- One sheet of a servo motor's stator. The stack is 40 mm long and carries twelve coils, one on each tooth, against an 8-pole magnet rotor.
- All sizes are centred on the shaft.
- Frame: bore of 92.0 mm, into which the stack is shrunk; the aluminium frame warms by 60 K.
- An M4 set screw points inward at the top, its tip 44.5 mm from the axis. It must guide the stack in and stop it from turning.
- Rotor: 52.5 mm across, with at least 0.5 mm of clearance.
- Coils: 70 turns of 0.55 mm wire, laid by a needle 2 mm thick that enters from the bore.
- Field: 200 Hz at 3000 rpm. Peak torque 3.3 N m.
- 240,000 sheets a year, at 80 a motor.

At 240,000 sheets a year stamping is the clear process. M400-50A, 0.5 mm thick, keeps eddy losses moderate at 200 Hz, and 80 sheets make the 40 mm.

The outside is 92.1 mm. The 0.1 mm of interference loses about 0.06 mm when the frame warms, so the stack stays tight. The bore is 54 mm, which leaves 0.75 mm to the rotor. Bore and outline are cut in one stroke, so they run true to each other.

The teeth are 7 mm wide with parallel sides, so the flux density stays even along them. Behind the slots at least 5.6 mm of iron remains, ample because a tooth's flux splits both ways. Each slot holds 140 wires, 33 mm² of about 127 mm²; the rest serves insulation and the needle's path. The 3 mm slot opening passes the needle.

The notch for the set screw is 4.2 mm wide and lies over a tooth, where the iron behind it is deepest.

The part in CadQuery (millimetres):

```python
"""Stator lamination."""

import math
import cadquery as cq

STATOR_D, STATOR_FIT, STATOR_BORE_D = 92, 0.1, 54
SHEET_T = 0.5
SLOTS, TOOTH_W, SLOT_TOP, SLOT_BOTTOM, SLOT_OPENING, SLOT_R, SLOT_TOP_R = 12, 7, 28.6, 40, 3, 1, 0.5
NOTCH_W, NOTCH_Y, NOTCH_R = 4.2, 44.5, 0.5  # over a tooth; the set screw's tip guides the stack into the frame and keys it


def slope(degrees):
    return math.tan(math.radians(degrees))


def slot_half_width(radius):
    """Half the width of a slot at that distance along its middle; its walls are parallel to the teeth."""
    half_pitch = 180 / SLOTS
    return radius * slope(half_pitch) - TOOTH_W / 2 / math.cos(math.radians(half_pitch))


def slot_corners():
    """One slot along +X, from inside the bore round to the other side: (x, y, corner radius)."""
    side = [(STATOR_BORE_D / 2 - 1.5, SLOT_OPENING / 2, 0.5), (SLOT_TOP, SLOT_OPENING / 2, 0.3),
            (SLOT_TOP, slot_half_width(SLOT_TOP), SLOT_TOP_R), (SLOT_BOTTOM, slot_half_width(SLOT_BOTTOM), SLOT_R)]
    return [(x, -y, r) for x, y, r in side] + side[::-1]


def toothed_ring(outside_d, bore_d):
    """A ring with the stator's twelve slots; a tooth lies on +X."""
    slot = cq.Workplane("XY").polyline([c[:2] for c in slot_corners()]).close().extrude(SHEET_T)
    for x, y, radius in slot_corners():
        slot = slot.edges(cq.selectors.NearestToPointSelector((x, y, SHEET_T / 2))).fillet(radius)
    ring = cq.Workplane("XY").circle(outside_d / 2).circle(bore_d / 2).extrude(SHEET_T)
    for i in range(SLOTS):
        ring = ring.cut(slot.rotate((0, 0, 0), (0, 0, 1), (i + 0.5) * 360 / SLOTS))
    return ring


notch = (
    cq.Workplane("XY")
    .box(NOTCH_W, NOTCH_W, SHEET_T, centered=(True, False, False))
    .edges("|Z")
    .fillet(NOTCH_R)
    .translate((0, NOTCH_Y, 0))
)

result = toothed_ring(STATOR_D + STATOR_FIT, STATOR_BORE_D).cut(notch)
```
